- Holds the ball of a hand-posed elbow at the lower end of a display figure's upper arm. Datum: the ball's centre; distances run up the arm.
- Ball: acetal, Ø62 mm, drawn in with 320 N. It must hold 1 N·m by friction.
- A Ø32.8 mm trunnion enters from the ball and ends at 43.5 mm. It turns ±90°.
- A Ø6 mm pin on the trunnion, 11.5 mm off the axis, reaches 51.5 mm and must be stopped at both ends of that turn, against 7 N·m.
- A Ø10 mm screw shank runs on up the axis. Its spring pushes, through a Ø20 mm washer, on a face at 55.5 mm.
- Arm: PVC pipe, Ø42 outside, Ø38 bore, starting at 46 mm, permanently joined. A 4.1 mm notch in its end needs a Ø4 × 8 mm pin at 59 mm, on the side of the middle of the trunnion pin's travel.
- Four a year, indoors.

ABS can be cemented into PVC pipe, and everything here but the stop groove and a pin hole is round, so the socket is turned from bar.

A cup of 31 mm radius meets the ball in a ring about 18 mm from the axis. At a friction of 0.2, 320/cos 35° × 0.2 × 0.018 = 1.4 N·m, above the 1 N·m asked.

The trunnion's bore is Ø33 mm, with its floor 45 mm from the ball's centre. From its floor a curved groove, 8 mm deep, lets the pin travel 180°. At 7 N·m the pin presses with about 610 N on 6 × 6.5 mm, or 16 MPa, which ABS bears.

Between groove and spring seat 2.5 mm remain, over a little more than half the circle; elsewhere the web is 10.5 mm thick. Outside, a Ø42 mm collar sits flush with the pipe. A Ø37.7 mm spigot, 26 mm long, leaves 0.3 mm for cement.

The model, in FreeCAD:

```python
"""Elbow socket."""

import FreeCAD as App
import Part
from FreeCAD import Vector
from math import cos, degrees, radians, sin

TWIST_RANGE = (-90, 90)
LEAD_IN = 0.5
SLEEVE_D, SLEEVE_WALL = 42, 2
SLEEVE_BORE = SLEEVE_D - 2 * SLEEVE_WALL
GLUE_GAP = 0.3
STOP_PIN_D = 6
STOP_PLAY = 0.2
GROOVE_DEPTH = 8
BALL_D = 62
TRUNNION_D = 33
TWIST_STOP_R = 11.5
CUP_RIM_Z = 24.5
CUP_FLOOR_Z = 45
WEB_Z = 55.5
WEB_HOLE_D = 10.5
ELBOW_COLLAR_Z, ELBOW_SOCKET_END, ELBOW_CHAMBER_D = 46, 72, 21
SLEEVE_PIN_D = 4
SLEEVE_PIN_L = 8
SLEEVE_PIN_Z = 13


def span(limits):
    return limits[1] - limits[0]


def section(points):
    """A half section for turning about z, from (r, z) corners."""
    corners = [Vector(r, 0, z) for r, z in points]
    return Part.Face(Part.makePolygon(corners + corners[:1]))


def stop_arc(radius, sweep):
    """The arc between the end centres of a curved slot in which a pin travels through sweep degrees."""
    return sweep - 2 * degrees(STOP_PLAY / radius)


def stop_slot(z, radius, middle, sweep):
    arc = stop_arc(radius, sweep)
    half_width = STOP_PIN_D / 2 + STOP_PLAY
    start, end = middle - arc / 2, middle + arc / 2

    def point(r, angle, along=0):
        """The point at r and angle, moved along the tangent."""
        a = radians(angle)
        return Vector(r * cos(a) - along * sin(a), r * sin(a) + along * cos(a), z)

    inner, outer = radius - half_width, radius + half_width
    arcs = [
        Part.Arc(point(outer, start), point(outer, middle), point(outer, end)),
        Part.Arc(point(outer, end), point(radius, end, half_width), point(inner, end)),
        Part.Arc(point(inner, end), point(inner, middle), point(inner, start)),
        Part.Arc(point(inner, start), point(radius, start, -half_width), point(outer, start)),
    ]
    return Part.Face(Part.Wire([a.toShape() for a in arcs]))


SPIGOT_D = SLEEVE_BORE - GLUE_GAP
BALL_R = BALL_D / 2


def socket_body(outside, bore, sweep):
    """outside runs from the cup's rim to the far end, bore from there back to the web."""
    r, c, end = SLEEVE_D / 2, LEAD_IN, outside[-1][1]
    profile = section([(WEB_HOLE_D / 2, CUP_RIM_Z), (r - 1, CUP_RIM_Z), (r, CUP_RIM_Z + 1), *outside, (bore[0][0] + c, end), (bore[0][0], end - c), *bore, (WEB_HOLE_D / 2, WEB_Z)])
    socket = profile.revolve(Vector(0, 0, 0), Vector(0, 0, 1), 360)
    socket = socket.cut(Part.makeSphere(BALL_R))
    socket = socket.cut(Part.makeCylinder(TRUNNION_D / 2, CUP_FLOOR_Z))
    return socket.cut(stop_slot(CUP_FLOOR_Z, TWIST_STOP_R, 180, sweep).extrude(Vector(0, 0, GROOVE_DEPTH)))


r, spigot, end = SLEEVE_D / 2, SPIGOT_D / 2, ELBOW_SOCKET_END
socket = socket_body([(r, ELBOW_COLLAR_Z), (spigot, ELBOW_COLLAR_Z), (spigot, end - 1), (spigot - 1, end)], [(ELBOW_CHAMBER_D / 2, WEB_Z)], span(TWIST_RANGE))
socket = socket.cut(Part.makeCylinder(SLEEVE_PIN_D / 2, SLEEVE_PIN_L, Vector(-r, 0, ELBOW_COLLAR_Z + SLEEVE_PIN_Z), Vector(1, 0, 0)))

result = socket
Part.show(result)
```
